Halfway along a battery vehicle, one cross member joins two long steel beams, whose inner faces are 848 mm apart, and holds up the strip on which two deck hatches meet. Measured from the vehicle's centreline and the floor, the strip is 50 wide and 6 thick, with its underside at 241; a person standing on the seam loads it with 1,000 N. Nothing may reach below 20, and equipment trays come within 32 of the member's middle plane on both sides. Cables up to 14 mm thick run lengthwise through it at -360, -310, 0, 40 and 250, all at height 72, and a thin one at -370, height 133. Forty are built a year.

The trays leave little room lengthwise, so the member is a single upright plate: 10 mm S355, laser-cut to 848 x 221 mm and welded between the beams and under the strip.

Three windows let the cables through. The middle one is 240 wide and the outer two 230, all from 50 to 190 high, so a 14 mm cable at 72 has 15 mm below it. Uprights of 40 mm stand between the windows, and 34 mm remains at each beam.

The band over the middle window is 51 high. Taken as freely supported over 240 mm, it sees 1,000 x 240 / 4 = 60,000 N mm under a person, over 10 x 51² / 6 = 4,335 mm³, or 14 MPa. The windows' corners have a radius of 15 mm, which eases the stress there but does nothing for the cables: they cross the windows' rims at the plate's two faces, which are drawn square and come sharp from the laser. Before the plate is welded in, those rims must be dressed to a radius of at least 1 mm all round, on both faces, or they can chafe through a cable's insulation.

The model, in CadQuery:

```python
"""Centre plate, drawn lying flat: X runs across from the vehicle's centreline, Y is the height above the floor, Z the thickness."""

import cadquery as cq

DECK_TOP = 250
CLEARANCE = 20
SHEET = 3
FRAME_TOP = DECK_TOP - SHEET
BEAM_X, PLATE_T, STRIP_T = 424, 10, 6  # BEAM_X: inner face of the long beams
WINDOW_R = 15
STRIP_Z = FRAME_TOP - STRIP_T
CENTRE_WINDOWS = [(-390, -160, 50, 190), (-120, 120, 50, 190), (160, 390, 50, 190)]


def area(x0, x1, y0, y1):
    return (
        cq.Workplane("XY")
        .center((x0 + x1) / 2, (y0 + y1) / 2)
        .rect(x1 - x0, y1 - y0)
        .extrude(PLATE_T)
    )


half = BEAM_X
top = STRIP_Z

plate = area(-half, half, CLEARANCE, top)
for window in CENTRE_WINDOWS:
    plate = plate.cut(area(*window).edges("|Z").fillet(WINDOW_R))

result = plate
```
